- Lower half of a spraying drone's rear frame; with an upper half it clamps the tubes. Datum: joint plane z = 0, x from the centre, y forward.
- Rails 25 wide, 50 high: x ±138, from y -108 forward.
- Leg tubes Ø25: x ±138, y -200 to -130.
- Arm tubes Ø40 start at (±151, 49) and run outward, 56° aft of x. Each takes 200 N upward, 741 mm from that end.
- M5 bolts in sleeves Ø7.95 x 56, at x ±: (138, -185), (138, -143), (142, -95), (142, -40), (60, -43), (142, 87), (162, 33), (210, 9), (166, -20). The sleeve at (142, 87) is 70 long and also holds a tank hanger underneath, at z -42.
- A battery, 232 x 102 at the joint and tapering downward, slides through at y -120.
- A tank, 240 x 200, hangs at y 87.
- Tail cover: four 2.9 mm screws, x ±57 and ±102, z -6. Its lamp's lead passes through the tail wall at x 0, z 0.
- Rain, crop chemicals; 1,000 a year.

Many seats, ribs and bosses in one wet-running piece suit injection-moulded PA6-GF30. The half is 42 mm deep with 3.5 mm walls, and opens at the joint so that one core forms the seats.

The arm is the hard case. Its socket covers 80 mm of tube, so the moment at the mouth is 200 N x 0.661 m = 132 N m. Bolts on both sides of the tube clamp it there, and three 7 mm ribs stiffen the mouth. A third bolt pins the tube near its inner end, where little bending is left.

The washers' seats lie 28.1 mm from the joint. Two halves make 56.2 mm over a 56 mm sleeve, so the nylon is squeezed by 0.2 mm and the metal takes the preload. The joint face stops 0.15 mm short, so the half bears on the tubes.

The battery window widens downward by 1° for draft. Twenty-four 4 mm holes drain the cells. Ten of them lie in the arms' sockets, one for each cell, because the ribs and the rail shut these cells in, and rain and spray would stand there. They keep clear of the bolts' washers. Ahead of y 87 the hanger covers the floor, so no rib joins its bolt's boss to the inner wall: the cell there drains through this 5.7 mm gap to the hole at y 62. The tail screws' pilots lie across the mould's pull and are drilled.

CAD program (CadQuery, mm):

```python
"""Rear frame bottom, drawn upside down: the joint is at z = 0 and the underside at z = 42."""

import math
import cadquery as cq

MOTOR_XY = 566                  # 1,600 between opposite rotors
REAR_HEADING = -56
ARM_LENGTH = 470                # fold pivot to rotor axis
DRAFT = 1
TUBE_D = 40
FRAME_H, FRAME_WALL, RIB = 42, 3.5, 1.8
FRAME_X, BAY_X = 154, 122
TAIL_Y = -200
BAY_Y = -18
REAR_END = 108
WING_H, WING_END, WING_HALF, WING_FRONT = 28, 191, 36, 110  # sockets of the rear arms; WING_END lies behind the pivot
WING_RIBS, WING_RIB_H = (194, 203, 212), 7  # across the socket's mouth, behind the pivot
WING_CLAMP = (206, 26)
WING_PIN = 252
BOLT_SEAT = 28.1
SLEEVE_HOLE = 8
BOLT_POCKET = 15.8
CLAMP_GAP_FRAME = 0.15          # each half stops so far short of the joint, and so bears on the tubes
RAIL_X = 138
RAIL_W = 25
RAIL_H = 50
RAIL_START = -108
RAIL_BOLT_X = 142
REAR_RAIL_BOLTS = (-95, -40)
REAR_LEG_BOLTS = (-185, -143)
BEAM_BOLT = (60, -43)
DRAIN_D = 4
REAR_DRAINS = [(0, -186), *[(x, BEAM_BOLT[1]) for x in (0, 36, 82, 108)], *[(RAIL_X, y) for y in (6, 39, 62)]]
WING_DRAINS = ((200, -37), (215.5, -20), (228.5, 12), (244, 12), (262, 12))  # behind the pivot and across: one for each cell of a socket, clear of washers and ribs
TAIL_SCREWS = [(x, 6) for x in (-102, -57, 57, 102)]
PILOT = 2.3                     # hole for a 2.9 tapping screw
LEG_D = 25
LEG_END = -130
BATTERY_Y = -120
BATTERY_WINDOW = (233, 103)
TANK_Y = 87
TANK_LOW = (240, 200)
BAY_RIB_X, BAY_PLAY = 70, 1.5   # ribs that guide the tank fore and aft
SIDES = (-1, 1)


def tan(degrees):
    return math.tan(math.radians(degrees))


def in_plan(behind, across=0):
    """The point so far behind the right rear arm's pivot, and across to its left."""
    c, s = math.cos(math.radians(REAR_HEADING)), math.sin(math.radians(REAR_HEADING))
    back = ARM_LENGTH + behind
    return (MOTOR_XY - back * c - across * s, -MOTOR_XY - back * s + across * c)


def both_sides(points):
    return [(s * x, y) for s in SIDES for x, y in points]


def symmetric(half):
    return [*half, *[(-x, y) for x, y in reversed(half)]]


def centred(w, d, x=0, y=0):
    return [(x - w / 2, y - d / 2), (x + w / 2, y - d / 2), (x + w / 2, y + d / 2), (x - w / 2, y + d / 2)]


REAR_POCKETS = both_sides([*[(RAIL_X, y) for y in REAR_LEG_BOLTS], *[(RAIL_BOLT_X, y) for y in REAR_RAIL_BOLTS], BEAM_BOLT])
HANGER_BOLTS = both_sides([(RAIL_BOLT_X, TANK_Y)])
WING_POINTS = [*[in_plan(WING_CLAMP[0], s * WING_CLAMP[1]) for s in SIDES], in_plan(WING_PIN)]  # right side


def drafted(outline, z0, z1, draft=DRAFT, r=0, inset=0):
    """A prism over the outline at z0, which narrows toward z1."""
    wire = cq.Wire.makePolygon([cq.Vector(x, y, 0) for x, y in outline], close=True)
    if inset:
        wire = wire.offset2D(-inset, "intersection")[0]
    sketch = cq.Sketch().face(wire)
    if r:
        sketch = sketch.vertices().fillet(r).reset()
    body = cq.Workplane("XY").placeSketch(sketch).extrude(abs(z1 - z0), taper=draft)
    if z1 < z0:
        body = body.mirror("XY")
    return body.translate((0, 0, z0))


def turned(*profile):
    """The profile (radius, z) revolved about z."""
    return cq.Workplane("XZ").polyline(profile).close().revolve(360, (0, 0, 0), (0, 1, 0))


def post(d, z0, z1, draft=0):
    """A round post or hole of diameter d at z0, which narrows toward z1."""
    return turned((0, z0), (d / 2, z0), (d / 2 - abs(z1 - z0) * tan(draft), z1), (0, z1))


def placed(shape, points):
    """A copy of the shape at each point in plan."""
    return cq.Workplane("XY").pushPoints(points).eachpoint(lambda loc: shape.val().moved(loc))


def rod_y(d, y0, y1, x=0, z=0):
    """A cylinder along y."""
    return cq.Workplane("XZ", origin=(x, y1, z)).circle(d / 2).extrude(y1 - y0)


def rib(a, b, edge, root, thick=RIB, draft=0.6):
    """A rib from a to b in plan, thinnest at the height of its free edge."""
    grown = thick / 2 + abs(root - edge) * tan(draft)
    return (
        cq.Workplane("YZ")
        .polyline([(-thick / 2, edge), (thick / 2, edge), (grown, root), (-grown, root)])
        .close()
        .extrude(math.dist(a, b))
        .rotate((0, 0, 0), (0, 0, 1), math.degrees(math.atan2(b[1] - a[1], b[0] - a[0])))
        .translate((a[0], a[1], 0))
    )


def notch(lo, hi, depth, flare=3):
    """The section of a way that is open to the joint at z = 0."""
    return [(lo - 2 * tan(flare), -2), (hi + 2 * tan(flare), -2), (hi - depth * tan(flare), depth), (lo + depth * tan(flare), depth)]


REAR_OUTLINE = symmetric([(FRAME_X, TAIL_Y), (FRAME_X, REAR_END), (BAY_X, REAR_END), (BAY_X, BAY_Y)])
CEILING = FRAME_H - FRAME_WALL


def wing_outline(x):
    """The right rear arm's socket in plan, from the line x outward."""
    tip = in_plan(WING_END, WING_HALF)
    return [(x, tip[1] - (tip[0] - x) * tan(90 + REAR_HEADING)), tip, (x, WING_FRONT)]


def battery_window(grow=0):
    widening = FRAME_H * tan(DRAFT)
    w, d = [v + 2 * (grow + widening) for v in BATTERY_WINDOW]
    return drafted(centred(w, d, 0, BATTERY_Y), FRAME_H + 1, -1, r=9 + grow)


def rear_seats():
    """Where the right rail, leg and inner arm lie between the halves."""
    rail = (
        cq.Workplane("XZ", origin=(0, REAR_END + 15, 0))
        .polyline(notch(RAIL_X - RAIL_W / 2 - 1.2, RAIL_X + RAIL_W / 2 + 1.2, RAIL_H / 2, 2.5))
        .close()
        .extrude(REAR_END + 15 - (RAIL_START - 0.5))
    )
    leg = rod_y(LEG_D + 0.04, TAIL_Y - 15, LEG_END + 0.5, RAIL_X)
    x, y = in_plan(WING_END + 125)
    arm = (
        cq.Workplane("YZ")
        .circle(TUBE_D / 2)
        .extrude(185)
        .rotate((0, 0, 0), (0, 0, 1), REAR_HEADING)
        .translate((x, y, 0))
        .intersect(cq.Workplane("XY").box(400 - RAIL_X - 4, 400, 60, centered=(False, True, True)).translate((RAIL_X + 4, 0, 0)))
    )
    return [rail, leg, arm]


def bolt_boss():
    r = BOLT_POCKET / 2 + 2
    return turned((0, -1), (6.3, -1), (6.7, RAIL_H / 2 - 0.1), (r, RAIL_H / 2 - 0.1), (r + 0.3, FRAME_H), (0, FRAME_H))


def clamp_relief(bolt):
    """Taken off a half's open side; only the bosses of this bolt, which has no tube, meet."""
    sheet = cq.Workplane("XY", origin=(0, 0, -2)).rect(600, 1000).extrude(2 + CLAMP_GAP_FRAME)
    return sheet.cut(placed(post(14, -3, 1), both_sides([bolt])))


def bay_ribs(wall):
    """On the bay's wall at y = wall; they lead the tank in."""
    face = TANK_Y - (TANK_LOW[1] / 2 + BAY_PLAY)
    side = (
        cq.Workplane("YZ", origin=(-FRAME_X, 0, 0))
        .polyline([(wall - 2, 0), (face, 0), (face - 0.4, 24), (wall - 2, FRAME_H + 2)])
        .close()
        .extrude(2 * FRAME_X)
    )
    return [rib((x, wall - 3), (x, face + 1), FRAME_H - 1, 0, 2.2).intersect(side) for x in (-BAY_RIB_X, BAY_RIB_X)]


def drains(points, under=FRAME_H):
    """Holes through the floor whose underside lies at that height."""
    return placed(post(DRAIN_D, under + 1, under - FRAME_WALL - 1, DRAFT), sorted(set(both_sides(points))))


inner, outer = BATTERY_WINDOW[0] / 2 + 2, FRAME_X - 2
ribs = [rib((inner, y), (outer, y), -1, FRAME_H) for y in (*REAR_RAIL_BOLTS, -10, 22, 55)]  # the foremost cell drains past the hanger bolt's boss
ribs += [rib((x, BATTERY_Y + 50), (x, BAY_Y), -1, FRAME_H) for x in (20, BEAM_BOLT[0], 95)]
ribs += [rib((RAIL_X, y), (outer, y), -1, FRAME_H) for y in REAR_LEG_BOLTS]
pads = [drafted(centred(7, 12, x, TAIL_Y), FRAME_H, z - 6, 0.5) for x, z in TAIL_SCREWS]
wing_ribs = [rib(in_plan(s, -45), in_plan(s, 40), -1, WING_H, 2.2) for s in (WING_CLAMP[0], 221, 236, WING_PIN)]
cap_ribs = [rib(in_plan(s, -17.5), in_plan(s, 17.5), WING_H + WING_RIB_H, WING_H, 2.6, DRAFT) for s in WING_RIBS]

# hollow of the right socket
wing_room = drafted(wing_outline(FRAME_X - 12), 0, WING_H - FRAME_WALL, r=1, inset=FRAME_WALL)
for web in wing_ribs:
    wing_room = wing_room.cut(web)
wing_room = wing_room.cut(placed(post(14, WING_H, -1, DRAFT), WING_POINTS))

# hollow of the frame
room = drafted(REAR_OUTLINE, 0, CEILING, r=2, inset=FRAME_WALL).cut(battery_window(FRAME_WALL))
for web in ribs:
    room = room.cut(web).cut(web.mirror("YZ"))
for pad in pads:
    room = room.cut(pad)
room = room.cut(placed(bolt_boss(), REAR_POCKETS + HANGER_BOLTS))

# outside
wing = drafted(wing_outline(FRAME_X - 12), 0, BOLT_SEAT, r=4)
for web in cap_ribs:
    wing = wing.union(web)
frame = drafted(REAR_OUTLINE, 0, FRAME_H, r=4).union(wing).union(wing.mirror("YZ"))
for web in bay_ribs(BAY_Y):
    frame = frame.union(web)

frame = frame.cut(battery_window()).cut(room).cut(wing_room).cut(wing_room.mirror("YZ"))

# seats, and the way of the tail lamp's lead
for seat in rear_seats():
    frame = frame.cut(seat).cut(seat.mirror("YZ"))
frame = frame.cut(rod_y(8, TAIL_Y - 15, TAIL_Y + 6)).cut(clamp_relief(BEAM_BOLT))

# bolt holes narrow to the sleeve's size at the washer's seat
bolt_hole = post(SLEEVE_HOLE + 2 * (BOLT_SEAT + 1) * tan(0.55), -1, BOLT_SEAT + 1, 0.55)
frame = (
    frame
    .cut(placed(post(BOLT_POCKET, FRAME_H + 1, BOLT_SEAT, DRAFT), REAR_POCKETS + HANGER_BOLTS))
    .cut(placed(bolt_hole, REAR_POCKETS + HANGER_BOLTS + both_sides(WING_POINTS)))
    .cut(drains(REAR_DRAINS))
    .cut(drains([in_plan(*q) for q in WING_DRAINS], WING_H))
)

# drilled into the tail wall
for x, z in TAIL_SCREWS:
    frame = frame.cut(rod_y(PILOT, TAIL_Y - 1, TAIL_Y + 9, x, z))

result = frame
```
